This part joins a rover's front wheel drive to the end of its arm.

Datum: wheel axis, at the spindle flange's inner face; x away from the arm, depth toward the chassis.

- Spindle: 66 mm pilot, 3 deep; flange 86 across; six M4 threads on a 76 circle, the first at 30° from x.
- A 60 mm motor passes through the middle. Its plug, 19 x 10, sits at depths of 27.5 to 37.5, and two 7 mm hoses run from it to the arm at depths of 24 to 31.
- Arm end: 26 high, 34 deep from the datum face, ending at x -67 with its upper and lower corners rounded 6.5, and with upright 6.2 mm holes at x -90 and -115, depth 17. It thickens beyond x -146.
- Drum cover: inside radius 66; three 2.9 mm screws at radius 46.5, at 0, 108 and 252°.
- Loads: 162 N upright, 70 mm outboard; or 81 N with 65 N sideways at the ground, 100 mm down. Drive torque 13 N·m.
- Rain and mud. 80 a year.

The arm's end is a plain block, so a fork that grips it above and below takes the load on faces and not on bolts alone. Both prongs are 14 mm thick. The gap is 26.06 mm, and its root stops on the arm's end.

Two M6 bolts, one from above and one from below, pass the near prong and screw into the far one. At a bolt seat, even one prong taking 162 N x 115 mm alone sees about 24 MPa.

The spindle sits in a 66 mm bore in a ring 102 mm across and 7 mm thick. The neck between ring and fork is the thin place: about 12 N·m twists it, and 3T/bt² over 54 x 7 mm gives 14 MPa. That is low for 6061-T6.

The fork's root is open from 20.5 mm depth inward, so plug and hoses pass straight through. Milled in four set-ups and powder coated, with the bore, the spindle flange's seat, the gap and the threads masked: a coat of 0.06 to 0.1 mm on each face would use up the gap's 0.06 mm of play and close the bore on the pilot. The arm's end must be bare too.

CAD program (CadQuery, mm):

```python
"""Front carrier. Origin and x are the brief's; z points away from the chassis, so depths are negative."""

import math
import cadquery as cq

WHEEL_Z = 29  # the carrier's outer face: zero of all depths along a wheel's axis
CLEAR = {2.9: 3.3, 4: 4.5}
LEAD = 0.5  # lead-in chamfer of seats and spigots
MILL_R = 6.5
TONGUE_IN = -5
TONGUE_W = 34
TONGUE_Z = TONGUE_IN + TONGUE_W / 2
BOLT_HOLE = 6.2
BOLT_SEAT = 6
BOLT_SEAT_D = 11
FORK_PLAY = 0.06
length, tip = 261, 194  # the fork's root stops on the tongue's end
gap, prong, prong_end, bolts = 26, 14, 127, (171, 146)
CARRIER_R, CARRIER_T, CARRIER_BORE, CARRIER_BLOCK = 51, 7, 66, 13
SPINDLE_PCD = 76
SPINDLE_SCREWS = 6
SPINDLE_TURN = 30
PLUG_WAY_Z = -20.5
DRUM_POST_R = 46.5
DRUM_POSTS = (0, 108, 252)

half, end, root = gap / 2 + prong, prong_end - length, tip - length
round_x = end + TONGUE_W / 2  # centre of the prongs' round ends
corner_x = -math.sqrt(CARRIER_R**2 - half**2)  # where the fork's sides meet the disc

carrier = (
    cq.Workplane("XY")
    .circle(CARRIER_R)
    .extrude(-CARRIER_T)
    .union(
        cq.Workplane("XY")
        .center(round_x / 2, 0)
        .rect(-round_x, 2 * half)
        .extrude(-CARRIER_T)
    )
    .edges("|Z")
    .edges(cq.selectors.BoxSelector((corner_x - 1, -half - 1, -CARRIER_T), (corner_x + 1, half + 1, 0)))
    .fillet(2 * MILL_R)
)

# round ends of the prongs
fork = (
    cq.Workplane("XZ")
    .moveTo(root + CARRIER_BLOCK, 0)
    .lineTo(round_x, 0)
    .threePointArc((end, -TONGUE_W / 2), (round_x, -TONGUE_W))
    .lineTo(root + CARRIER_BLOCK, -TONGUE_W)
    .close()
    .extrude(half, both=True)
)
carrier = carrier.union(fork)

# the gap between the prongs
fork_gap = (
    cq.Workplane("XY")
    .box(100, gap + FORK_PLAY, TONGUE_W, centered=(True, True, False))
    .edges("|Z")
    .fillet(MILL_R - 1)
    .translate((root - 50, 0, -TONGUE_W))
)
# an open way for the lead and its plug
plug_way = (
    cq.Workplane("XY")
    .box(2 * CARRIER_BLOCK, gap + FORK_PLAY, TONGUE_W + PLUG_WAY_Z, centered=(True, True, False))
    .translate((root, 0, -TONGUE_W))
)
carrier = carrier.cut(fork_gap).cut(plug_way)

drum_screws = [
    (DRUM_POST_R * math.cos(math.radians(a)), DRUM_POST_R * math.sin(math.radians(a))) for a in DRUM_POSTS
]
carrier = (
    carrier.pushPoints([(0, 0)])
    .cskHole(CARRIER_BORE, CARRIER_BORE + 2 * LEAD, 90)  # H7
    .polarArray(SPINDLE_PCD / 2, SPINDLE_TURN, 360, SPINDLE_SCREWS)
    .hole(CLEAR[4])
    .pushPoints(drum_screws)
    .hole(CLEAR[2.9])
)

# One bolt from above and one from below
for u, way in zip(bolts, (1, -1)):
    seat = cq.Plane(origin=(u - length, way * half, TONGUE_Z - WHEEL_Z), xDir=(1, 0, 0), normal=(0, way, 0))
    for d, depth in (
        (BOLT_SEAT_D, BOLT_SEAT),
        (BOLT_HOLE, prong + 1),
        (6, 2 * half),  # M6 in the far prong
    ):
        carrier = carrier.cut(cq.Workplane(seat).circle(d / 2).extrude(-depth))

result = carrier
```
